Two of these lift one diagonal of a 21 g quadcopter, turning clockwise seen from above; the other diagonal turns the opposite way. That makes 200,000 a year.

Heights are from the top face of the motor's housing. The motor shaft, 0.8 mm in diameter, ends at +2.8 mm. It stands in a 4.2 mm hole, at whose bottom the motor's bush ends at -1.8 mm. Nothing else on the body rises above 0. The neighbouring rotors' axes are 36.8 mm away, their discs are as large as this one and at the same height, and they must not touch. The packing tray leaves 13 mm above the housing.

Hover: 0.05 N of thrust at 28,000 rpm. Full throttle: 0.12 N at 43,000 rpm, with 0.45 mN m from the shaft. Blades will hit walls and furniture. An assembler must be able to tell the two hands apart at a glance, and a user must be able to push on a replacement.

Blades that hit furniture should bend and spring back, so I choose PP, injection moulded. The gate sits in a dimple on the hub's axis, so both blades fill alike and stay in balance.

A diameter of 34.8 mm leaves 2 mm to the next disc. The blade is widest, about 6.6 mm, at 10 mm radius, and its angle falls from 19 degrees at 4 mm radius to 10 at 15.5 mm. Over most of its length it is 0.75 mm thick between its edges. At 43,000 rpm a blade of 0.05 g, centred at 9.4 mm radius, pulls with about 9.5 N on a 2.2 mm² root: 4 MPa.

The hub is pressed on. Its bore is 0.75 mm and 4 mm deep, held between 0.70 and 0.785 mm, so even the widest grips the shaft. The hub's lower end is 3.5 mm across and turns freely in the 4.2 mm hole. A raised dot under each blade marks the clockwise hand.

CAD program (CadQuery, mm):

```python
"""Propeller CW. z = 0 is the ground under the craft; the top face of the motor's housing is at z = 26.5."""

import math
import cadquery as cq

ARM = 26  # from the middle to a motor's axis
HALF = ARM / math.sqrt(2)
HEIGHT = 33
DOT_D, DOT_H, DOT_AT = 1.1, 0.3, 4  # a dot under each clockwise blade tells the two hands apart
TIP_GAP = 2
PROP_R = HALF - TIP_GAP / 2
HUB_D, SHANK_D, HUB_Z, DOME_Z = 3.7, 3.5, 25.3, 31.2
DIMPLE_D, DIMPLE_H = 0.8, 0.3  # the gate's scar lies sunk in it, on the axis
BORE_D, BORE_L = 0.75, 4  # pressed on the 0.8 mm motor shaft over its whole length
BLADE_EDGE, BLADE_CAMBER, BLADE_SWEEP = 0.15, 0.05, 0.03  # camber, and the trail of the chord's middle, as shares of the chord
BLADE = [(0.8, 3.2, 22, 0.8, 30.1), (4, 5.1, 19, 0.75, 30.1), (7, 6.3, 16, 0.75, 30.1), (10, 6.7, 13.5, 0.75, 30.15), (13, 6.1, 11.5, 0.75, 30.2), (15.5, 4.5, 10, 0.7, 30.3), (18, 1.6, 9, 0.4, 30.4)]
BLADE_SECTION = [(0, 0), (0.08, 0.5), (0.2, 0.92), (0.35, 1), (0.5, 1), (0.7, 1), (0.85, 0.97), (0.95, 0.62), (1, 0)]
PLANFORM = [(1, 1.4, -1.4), (3, 2, -2.2), (6, 2.7, -3.1), (10, 3.05, -3.5), (13.5, 2.65, -3), (16, 1.7, -1.9)]


def camber_line(hand, radius, chord, angle, z):
    """Trailing edge, middle and leading edge of a blade's section; the leading edge is the high one."""
    slope = math.tan(math.radians(angle))
    return [cq.Vector(radius, hand * (share - BLADE_SWEEP) * chord, z + (share * slope + rise) * chord) for share, rise in ((-0.5, 0), (0, BLADE_CAMBER), (0.5, 0))]


def blade_section(hand, radius, chord, angle, thick, z):
    """A cambered section with a round nose, which tapers to its trailing edge."""
    line = cq.Edge.makeThreePointArc(*camber_line(hand, radius, chord, angle, z))
    back, face = ([line.positionAt(along) + cq.Vector(0, 0, way * (BLADE_EDGE + (thick - BLADE_EDGE) * share) / 2) for along, share in BLADE_SECTION] for way in (1, -1))
    curve = lambda points: cq.Edge.makeSpline(points, parameters=[along for along, _ in BLADE_SECTION])
    return cq.Wire.assembleEdges([curve(back), cq.Edge.makeLine(back[-1], face[-1]), curve(face), cq.Edge.makeLine(face[0], back[0])])


hand = -1

outline = [(r, hand * lead) for r, lead, _ in PLANFORM] + [(PROP_R, 0)] + [(r, hand * trail) for r, _, trail in PLANFORM[::-1]]
planform = cq.Workplane("XY", origin=(0, 0, HUB_Z)).spline(outline).close().extrude(HEIGHT - HUB_Z)
blade = cq.Workplane(obj=cq.Solid.makeLoft([blade_section(hand, *row) for row in BLADE])).intersect(planform)
if hand < 0:
    dot = cq.Solid.makeCone(DOT_D / 2 - 0.1, DOT_D / 2, 2 * DOT_H, pnt=cq.Vector(DOT_AT, 0, BLADE[0][-1] - DOT_H))
    blade = blade.union(cq.Workplane(obj=dot))

hub = (
    cq.Workplane("XZ")
    .polyline([
        (DIMPLE_D, HEIGHT), (DIMPLE_D / 2, HEIGHT), (DIMPLE_D / 2 - 0.05, HEIGHT - DIMPLE_H), (0, HEIGHT - DIMPLE_H),
        (0, HUB_Z + BORE_L), (BORE_D / 2, HUB_Z + BORE_L), (BORE_D / 2, HUB_Z + 0.3), (BORE_D / 2 + 0.2, HUB_Z),
        (SHANK_D / 2, HUB_Z), (HUB_D / 2, DOME_Z - 2.3),
    ])
    .lineTo(HUB_D / 2, DOME_Z)
    .tangentArcPoint((DIMPLE_D, HEIGHT), relative=False)
    .close()
    .revolve(360, (0, 0, 0), (0, 1, 0))
)

result = hub.union(blade).union(blade.rotate((0, 0, 0), (0, 0, 1), 180))
```
